The part clamps the outer ring of a screw's thrust bearing into an aluminium cover. Take the bearing's outward face as zero, in mm.

The bearing is 30 across. Its outer ring offers a flat from 25 to 29.4; inside that are seals and an inner ring, 16 across, that turns. The cover has an M32x1 thread from 0.5 to 6. At 6 a motor kit's spigot covers the hole, so nothing may stand further out. A locknut 18 across turns with its face at 6, and a 13 mm sleeve turns between locknut and bearing. Neither may rub.

The clamp must hold against 650 N of thrust either way and not work loose. It is tightened to 25 N m from outside, before screw, sleeve and locknut are in place. Yearly number: 1,500.

25 N m on a fine thread gives roughly 25 / (0.2 x 0.032) = 3.9 kN, six times the thrust. Steel 11SMnPb30 carries that easily and turns well from the bar; the ring is then blackened.

It is 6 mm long and ends flush with the thread's mouth. The M32x1 thread takes 4 mm; a 29.5 mm nose takes the other 2 and presses only on the bearing's outer ring. Both faces are dished 0.6 mm deep out to 24 mm. Without that, the inner ring would rub on one side and the locknut on the other, since its face lies in the same plane.

A broached 14 mm hexagon right through serves a standard key and then clears the 13 mm sleeve by 0.5 mm. Thread lock sets the ring.

The part in FreeCAD (millimetres):

```python
"""Bearing ring. Clamps the fixed bearing's outer ring, and is set with thread lock; both faces are dished, clear of what turns."""

import math

import FreeCAD as App
import Part
from FreeCAD import Vector

RECESS_DEPTH = 2.5
FIXED_X = 8.5
BEARING_RING_D, BEARING_RING_THREAD_L, BEARING_RING_NOSE_D = 32, 4, 29.5  # thread and nose
BEARING_RING_L = FIXED_X - RECESS_DEPTH
BEARING_RING_DISH_D, BEARING_RING_DISH = 24, 0.6
BEARING_RING_HEX = 14  # for an ISO 2936 hexagon key, behind the locknut


def spun(outline):
    """A solid of revolution about z, from (radius, z) corners."""
    points = [Vector(r, 0, z) for r, z in outline]
    face = Part.Face(Part.makePolygon(points + points[:1]))
    return face.revolve(Vector(0, 0, 0), Vector(0, 0, 1), 360)


RING_EDGE = 0.7  # chamfer at both ends of a fine thread


def bearing_ring_outline():
    """Its outside in (radius, z), from the nose to the face that shows."""
    r, nose, nose_l = BEARING_RING_D / 2, BEARING_RING_NOSE_D / 2, BEARING_RING_L - BEARING_RING_THREAD_L
    return [(nose - 0.3, 0), (nose, 0.3), (nose, nose_l), (r - RING_EDGE, nose_l), (r, nose_l + RING_EDGE), (r, BEARING_RING_L - RING_EDGE), (r - RING_EDGE, BEARING_RING_L)]


dish, depth = BEARING_RING_DISH_D / 2, BEARING_RING_DISH
ring = spun([(0, depth), (dish, depth), (dish + depth, 0), *bearing_ring_outline(), (dish + depth, BEARING_RING_L), (dish, BEARING_RING_L - depth), (0, BEARING_RING_L - depth)])

hex_r = BEARING_RING_HEX / 2 / math.cos(math.radians(30))
corners = [Vector(hex_r * math.cos(math.radians(60 * i)), hex_r * math.sin(math.radians(60 * i)), 0) for i in range(6)]
hexagon = Part.Face(Part.makePolygon(corners + corners[:1]))
ring = ring.cut(hexagon.extrude(Vector(0, 0, BEARING_RING_L)))

result = ring
Part.show(result)
```
